- Renewable running surface for the shaft seal of an underwater thruster; it also passes the propeller's clamping force to the bearings.
- Datum: rear face of the rear bearing's inner ring, z aft.
- Bearing: inner ring 6 mm bore, 10.2 mm outside; the outer ring stands still.
- Shaft: 5.98 mm to z 22, tapering to 4.97 mm at z 23.5. It carries an O-ring of 1 mm cord in a groove 4.5 mm across, z 19 to 20.4, which must seal inside this part.
- Washer at z 27: 5.3 mm bore, 10 mm outside.
- Lip seal for an 8 mm shaft, z 6.5 to 11.5. It is pushed on from the rear, with this part already in place.
- Clamping force 1.5 kN; up to 8,200 rpm, both ways.
- Oil before the lip, sea water behind it. 1,000 a year.

Sea water and a rubbing lip pull in different directions: 316 resists the first but scores under the second. So I turn it from 316, grind it to 8 mm on a mandrel in its own bore, and hard chrome it where the lip runs, at π × 8 mm × 137 turns a second = 3.4 m/s.

The front flange is 9.5 mm across. It presses on the inner ring only, and cannot touch the outer one. The bore is 6 mm to z 24.5, which squeezes the O-ring by 25%.

At the rear, the outside tapers at 15° over 2.6 mm to 6.6 mm, so the lip rides up without being cut. That taper eats into the end face, so I narrow the last of the bore to 5.1 mm, which still clears the thin part of the shaft. Against the washer's 5.3 mm bore, 12.2 mm² still bear, and 1.5 kN loads them with 123 MPa.

The part in CadQuery (millimetres):

```python
"""Shaft sleeve."""

import math
import cadquery as cq

length = 157
edge, lead = 0.2, 0.4  # broken edge, lead-in
bearing_bore = 6
bearing_w = 6
rear_bearing_at = 88
locknut_h = 5
cap_nut_h = 8
hub_len = 16
prop_at = length - cap_nut_h - locknut_h - hub_len
shaft_collar_d = 9.5
washer_t = 1
sleeve_at = rear_bearing_at + 2 * bearing_w
sleeve_len = prop_at - washer_t - sleeve_at
sleeve_d, sleeve_flange, sleeve_end_bore, sleeve_bore_len = 8, 1.5, 5.1, 24.5
sleeve_lead, sleeve_lead_angle = 2.6, 15

sleeve_end_r = sleeve_d / 2 - sleeve_lead * math.tan(math.radians(sleeve_lead_angle))
sleeve_outside = [(shaft_collar_d / 2 - edge, 0), (shaft_collar_d / 2, edge), (shaft_collar_d / 2, sleeve_flange), (sleeve_d / 2, sleeve_flange),
                  (sleeve_d / 2, sleeve_len - sleeve_lead), (sleeve_end_r, sleeve_len)]
sleeve_inside = [(bearing_bore / 2 + lead, 0), (bearing_bore / 2, 2 * lead), (bearing_bore / 2, sleeve_bore_len),
                 (sleeve_end_bore / 2, sleeve_bore_len + 0.3 * (bearing_bore - sleeve_end_bore)), (sleeve_end_bore / 2, sleeve_len)]

sleeve = (
    cq.Workplane("XZ")
    .polyline(sleeve_outside + sleeve_inside[::-1])
    .close()
    .revolve(360, (0, 0), (0, 1))
)

result = sleeve
```
